Background: a solar toy's panel is a tray with a cell in it; this frame closes it from above. Datum, in mm: joint z = 0, cell's centre x = y = 0, x rearward.

1. The tray's rim runs from x −25.6 to 29.3 and is 35.6 wide. Its nose is an arc of radius 20 with corners of 12.5, its tail an arc of 28 with corners of 9.5. The outlines should match.
2. The tray has four sockets at (−13, ±15) and (17.4, ±15.1): 1.6 across, 1.9 deep, with three ribs reaching in to 1.4. A child closes them with less than 45 N.
3. The cell is 31.4 x 26, its top at z −0.1. It must not be shaded while the panel is aimed within 10 degrees of the sun.
4. Two contact springs, 5 across, lie along x from 16.4 to 25.2 at y ±7.6, z −1.4, with 1 mm more room behind. The child pushes bare wires into them at x 20.8 and must see which is plus (y −7.6).
5. Three tabs of the tray, 1 mm thick, rise to z 0.5 beside the cell, 0.2 clear of it: one on each long side, 13.4 long about x 2, and one at its rear end, 6.6 long about y 0.

Yearly volume: 300,000.

Shade costs power, so no lip lies over the cell. The window is 32.6 x 27.2 mm at the top and slopes in by 14 degrees to just over the cell's own size at the joint. The slope lets the sun reach the whole cell up to 14 degrees off square.

The springs set the thickness. They reach z 1.1, so arches 2.55 in radius are cut from below. At 2.3 mm the frame keeps 1.15 mm over them. Slots 1.9 mm wide at x 20.8 cross both arches and open to the sides for the wires. Raised plus and minus signs stand behind the slots.

The pegs are 1.5 mm across and 1.6 long, 0.1 tight on the sockets' ribs and chamfered at their ends. I estimate 21 N for all four, to be tested.

ABS is injection moulded with the joint as parting plane. The core forms pegs, arches and notches for the tabs, with 0.15 mm of play. The nose and the middle of the tail are cored to 1.1 mm against sink marks. The upper edge is rounded to 1.8 mm for small hands.

CAD program (build123d, mm):

```python
"""Panel frame."""

from functools import cache
from build123d import *

DRAFT = 1
WALL = 1.1
SIDES = (-1, 1)
TOP = (Align.CENTER, Align.CENTER, Align.MAX)
DOWEL_D = 1.5
SPRING_D = 5
SPRING_WIRE = 0.4
SPRING_TURNS = 21
SPRING_ROOM = 1  # a coil grows by the 0.5 of the bared wire between its turns, and coil and pocket scatter by 0.45
SPRING_BED = SPRING_D / 2 + 0.05
SPRING_L = (SPRING_TURNS + 1) * SPRING_WIRE
PANEL_NOSE, PANEL_TAIL, PANEL_W = -25.6, 29.3, 35.6
NOSE_R, NOSE_CORNER, TAIL_R, TAIL_CORNER = 20, 12.5, 28, 9.5
FRAME_T, FRAME_EDGE = 2.3, 1.8
WINDOW_L, WINDOW_W, WINDOW_SLOPE = 32.6, 27.2, 14
SLOT_X = 20.8
SLOT_W = 1.9
SLOT_Y = 3.6
CELL_L = 31.4
CELL_W = 26
CELL_SPRING_X, CELL_SPRING_Y, CELL_SPRING_Z = 16.4, 7.6, -1.4
SIDE_TAB_X, SIDE_TAB_L, END_TAB_W, TAB_H, TAB_PLAY = 2, 13.4, 6.6, 0.5, 0.15
STUDS = [(x, s * y) for s in SIDES for x, y in ((-13, 15), (17.4, 15.1))]  # the frame's pegs
STUD_L = 1.6


def outline(plane, *corners):
    """A polygon on a plane; a corner with a third number is rounded to that radius."""
    with BuildSketch() as sketch:
        points = [c[:2] for c in corners]
        left_turning = sum(a[0] * b[1] - a[1] * b[0] for a, b in zip(points, points[1:] + points[:1])) > 0
        Polygon(*(points if left_turning else points[::-1]), align=None)
        for corner in corners:
            if len(corner) == 3:
                fillet(sketch.vertices().sort_by_distance((*corner[:2], 0))[0], corner[2])
    return plane * sketch.sketch


def plan(x0, x1, y0, y1, z, r=0):
    """A level rectangle at the height z, with corners of radius r."""
    return outline(Plane.XY.offset(z), *[(x, y, r) if r else (x, y) for x, y in ((x0, y0), (x1, y0), (x1, y1), (x0, y1))])


def panel_outline(inset=0, z=0):
    with BuildSketch() as sketch:
        Rectangle(2 * PANEL_TAIL, PANEL_W - 2 * inset)
        for x, r, way in ((PANEL_NOSE + NOSE_R, NOSE_R, Align.MIN), (PANEL_TAIL - TAIL_R, TAIL_R, Align.MAX)):
            with BuildSketch(mode=Mode.INTERSECT):
                with Locations((x, 0)):
                    Circle(r - inset)
                    Rectangle(60, 60, align=(way, Align.CENTER))
        corners = [v for v in sketch.vertices() if abs(v.Y) > PANEL_W / 2 - inset - 0.01]
        fillet([v for v in corners if v.X < 0], NOSE_CORNER - inset)
        fillet([v for v in sketch.vertices() if v.X > 0 and abs(v.Y) > PANEL_W / 2 - inset - 0.01], TAIL_CORNER - inset)
    return sketch.sketch.moved(Pos(0, 0, z))


def panel_slots(inner, z0, z1):
    """The two side slots through which the wires reach the springs, widening from z0 to z1."""
    with BuildPart() as slots:
        x0, x1, y = SLOT_X - SLOT_W / 2, SLOT_X + SLOT_W / 2, PANEL_W / 2
        extrude(outline(Plane.XY.offset(z0), (x0, inner, 0.5), (x1, inner, 0.5), (x1, y - 1.6, 1.2), (x1 + 1.4, y - 0.4), (x1 + 1.4, y + 2), (x0 - 1.4, y + 2), (x0 - 1.4, y + 0.6), (x0, y - 0.6, 1.2)), z1 - z0, taper=-DRAFT)
        mirror(about=Plane.XZ)
    return slots.part


def spring_beds(rise=0):
    """Round beds for the cell's springs; with a rise they are open upward."""
    with BuildPart() as beds:
        with BuildSketch(Plane.YZ.offset(CELL_SPRING_X - 1.2)):
            with Locations(*[(s * CELL_SPRING_Y, CELL_SPRING_Z) for s in SIDES]):
                Circle(SPRING_BED)
                if rise:
                    Rectangle(2 * SPRING_BED, rise, align=(Align.CENTER, Align.MIN))
        extrude(amount=1.2 + SPRING_L + SPRING_ROOM)
    return beds.part


def frame_coring():
    # the frame's nose and tail are cored from below
    with BuildPart() as coring:
        extrude(panel_outline(2), FRAME_T - WALL)
        extrude(plan(-WINDOW_L / 2 - WALL, SLOT_X + SLOT_W / 2 + WALL, -PANEL_W, PANEL_W, 0), FRAME_T, mode=Mode.SUBTRACT)
        for s in SIDES:
            extrude(plan(0, PANEL_TAIL, s * (CELL_SPRING_Y - 3.4), s * PANEL_W, 0), FRAME_T, mode=Mode.SUBTRACT)
    return coring.part


def cell_tabs(play, z0, z1):
    """Three tabs of the tray stand round the cell, in notches of the frame."""
    x, y = CELL_L / 2 + 0.2, CELL_W / 2 + 0.2
    with BuildPart() as tabs:
        for s in SIDES:
            extrude(plan(SIDE_TAB_X - SIDE_TAB_L / 2 - play, SIDE_TAB_X + SIDE_TAB_L / 2 + play, s * (y - 5 * play), s * (y + 1 + play), z1), z0 - z1, taper=-0.6)
        extrude(plan(x - 5 * play, x + 1 + play, -END_TAB_W / 2 - play, END_TAB_W / 2 + play, z1), z0 - z1, taper=-0.6)
    return tabs.part


@cache
def make_panel_frame():
    with BuildPart() as frame:
        extrude(panel_outline(), FRAME_T, taper=3)
        fillet(frame.edges().group_by(Axis.Z)[-1], FRAME_EDGE)
        extrude(plan(-WINDOW_L / 2, WINDOW_L / 2, -WINDOW_W / 2, WINDOW_W / 2, FRAME_T, 1.4), -FRAME_T, taper=WINDOW_SLOPE, mode=Mode.SUBTRACT)
        add(panel_slots(SLOT_Y, 0, FRAME_T), mode=Mode.SUBTRACT)
        walls = [f for f in frame.faces() if abs(f.center().X - SLOT_X) < SLOT_W and abs(f.normal_at().Z) < 0.1 and f.bounding_box().size.X < SLOT_W]
        fillet([e for f in walls for e in f.edges() if e.center().Z > 0.01 and sum(e in g.edges() for g in walls) == 1], 0.6)
        top = frame.faces().filter_by(Plane.XY).sort_by(Axis.Z)[-1]
        fillet(top.inner_wires()[0].edges(), 0.6)
        add([frame_coring(), spring_beds(), cell_tabs(TAB_PLAY, 0, TAB_H + TAB_PLAY)], mode=Mode.SUBTRACT)
        with BuildSketch(Plane.XY.offset(FRAME_T)):  # polarity of the two springs
            with Locations(*[(SLOT_X + 3.6, s * 9) for s in SIDES]):
                Rectangle(0.7, 2.8)
            with Locations((SLOT_X + 3.6, -9)):
                Rectangle(2.8, 0.7)
        extrude(amount=0.15)
        with Locations(*STUDS):
            Cylinder(DOWEL_D / 2, STUD_L, align=TOP)
        chamfer(frame.edges().group_by(Axis.Z)[0], 0.3)
    return frame.part


result = make_panel_frame()
```
